A gantry runway, a square tube 250 mm wide, rests on flat seat plates 180 mm long. I need the block that ties the tube's side to its seat, one on each side.

Measure from the middle of the seat's length and its top face. The tube's wall is 10 thick, and its lower corner has a radius of 20. It has M10 threads at 52 either side of the middle, 30 up, and a 10 mm dowel hole midway between them. The seat plate has oversize holes for M10 at 72 either side, on a line 15 mm out from the tube; screws come up from below.

Tubes may be 2.5 mm over or under size, and the block must still close on them. The worst load is 1.5 kN along the runway. Yearly need: 640.

A length of bright flat bar in S235, 180 x 30 x 45, needs only sawing, drilling, reaming and tapping. It matches the seat's length.

The two M10 side screws sit in counterbores 11 deep, so their heads stay inside the block. At 30 up they meet the flat of the wall, above the 20 mm corner. The 45 height leaves 6 mm over the counterbores.

The lower threads are 18 deep, at 72 from the middle. The side screws are at 52, so the two sets of holes pass clear of each other. The block is drawn tight to the tube first; the seat's oversize holes then take up the tube's tolerance.

A dowel pressed through the middle carries the 1.5 kN from tube to block. On a 10 mm pin that is 19 N/mm² in shear. Below, the clamped joint passes the load to the seat by friction.

CAD program (CadQuery, mm):

```python
"""Seat block."""

import cadquery as cq

SEAT_BLOCK = (180, 30, 45)
DOWEL_TIGHT = 0.02
DOWEL = (10, 40)
NORTH = (0, 1, 0)
PITCH = {4: 0.7, 5: 0.8, 6: 1, 8: 1.25, 10: 1.5, 12: 1.75, 20: 2.5, 36: 2}
CORE = {4: 3.3, 5: 4.2, 6: 5, 8: 6.8, 10: 8.5, 12: 10.2, 20: 17.5, 36: 34}
CLEAR = {4: 4.5, 5: 5.5, 6: 6.6, 8: 9, 10: 11, 12: 13.5, 20: 22}
COUNTERBORE = {4: 8, 5: 10, 6: 11, 8: 15, 10: 18, 12: 20}
DRILL_POINT = 0.3


def pilot(size, depth):
    """Diameter and depth of the drill that goes first."""
    return CORE[size], depth + 2 * PITCH[size]


def tapped(size, depth):
    """Blind tapped hole with its pilot and drill point, going up from the origin."""
    d, drilled = pilot(size, depth)
    return (
        cq.Workplane("XZ")
        .polyline([
            (0, 0),
            (size / 2, 0),
            (size / 2, depth),
            (d / 2, depth),
            (d / 2, drilled),
            (0, drilled + DRILL_POINT * d),
        ])
        .close()
        .revolve(360, (0, 0), (0, 1))
    )


SEAT_DOWN, SEAT_SIDE, SEAT_SIDE_Z = (-72, 72), (-52, 52), 30

north_face = cq.Plane(origin=(0, SEAT_BLOCK[1] / 2, SEAT_SIDE_Z), xDir=(1, 0, 0), normal=NORTH)

bar = (
    cq.Workplane("XY")
    .box(*SEAT_BLOCK, centered=(True, True, False))
    # beam
    .copyWorkplane(cq.Workplane(north_face))
    .pushPoints([(x, 0) for x in SEAT_SIDE])
    .cboreHole(CLEAR[10], COUNTERBORE[10], 11)
    # dowel
    .copyWorkplane(cq.Workplane(north_face))
    .pushPoints([(0, 0)])
    .hole(DOWEL[0] - DOWEL_TIGHT)
)

# seat
for x in SEAT_DOWN:
    bar = bar.cut(tapped(10, 18).translate((x, 0, 0)))

result = bar
```
